The oil tank on our demolition robot has a lid of 3 mm steel, too thin to hold threads. Design the piece that goes on top of it and carries three fittings. The tank is kept at up to 0.35 bar and must not leak when the machine climbs.

Measure from the return filter's axis, x forward and y outward. The filter's body is 62 mm across. Its flange is 76 mm across and 6 mm thick, with M6 x 12 screws at x ±44, in ears of 8 mm radius. The filler cap, M30 x 1.5 and 52 mm across, is at x -25, y 84. The level sensor, M20 x 1.5 with a hexagon 27 mm across corners, is at x 35, y 84. The lid's flat runs from x -58 to 69 and from y -49 to 123. Its holes are 63 mm under the filter, 32 mm under the cap and 22 mm under the sensor.

Build rate is 250 a year.

One plate for all three fittings gives one flat face to seal on and one piece to place, where three separate rings would each need locating. I cut it by laser from 10 mm S235, which welds readily to the lid, and tap it after welding, so that neither heat nor bead spoils the threads.

Ten millimetres gives the M30 x 1.5 cap more than six turns. It also holds the filter's M6 screws, which reach 6 mm below their flange and so stop inside the plate.

The outline follows the fittings: 41 mm radius round the filter, 28 mm round the cap and 20 mm round the sensor. Each seal face is covered with a little to spare, and the whole stays on the lid's flat. The filter drops through a 63 mm bore.

The plate is welded tight round its edge and in its bores. The lid then closes the M6 holes from below, and oil cannot creep up their threads. The bores must be welded from below, before the lid closes the tank, since the lid's holes under cap and sensor are wider than the plate's. The bead in the filter's bore is ground flush, as the filter has only 0.5 mm of room all round.

The model, in OpenSCAD:

```openscad
// Filter pad. Welded tight round its edge and in its bores, so that the lid shuts the filter's screw holes.
//
// Drawn in the robot's coordinates: the filter's axis stands at x -470, y 112. z = 0 is the lid's top face.

$fn = 96;

FILTER_AT = [-470, 112];
FILTER_D = 62;
FILTER_SCREWS = 88;
FILLER_AT = [-495, 196];
FILLER_THREAD = 30;
SENSOR_AT = [-435, 196];
PORT_THREAD = 20;
TANK_PAD_T = 10;

// A face inside a band laid round the circles [centre, radius].
module lobed(circles) {
    hull()
        for (c = circles)
            translate(c[0]) circle(r = c[1]);
}

// Round discs at the points, to be cut from a sketch.
module holes(points, diameter) {
    for (p = points)
        translate(p) circle(d = diameter);
}

// Two places side by side along x.
function pair(centre, spacing) =
    [for (dx = [-spacing / 2, spacing / 2]) centre + [dx, 0]];

screws = pair(FILTER_AT, FILTER_SCREWS);
rear = screws[0];
front = screws[1];

linear_extrude(height = TANK_PAD_T)
    difference() {
        lobed([[rear, 9], [FILTER_AT, 41], [front, 9], [SENSOR_AT, 20], [FILLER_AT, 28]]);
        holes([FILTER_AT], FILTER_D + 1);
        holes([rear, front], 6);
        holes([FILLER_AT], FILLER_THREAD);
        holes([SENSOR_AT], PORT_THREAD);
    }
```
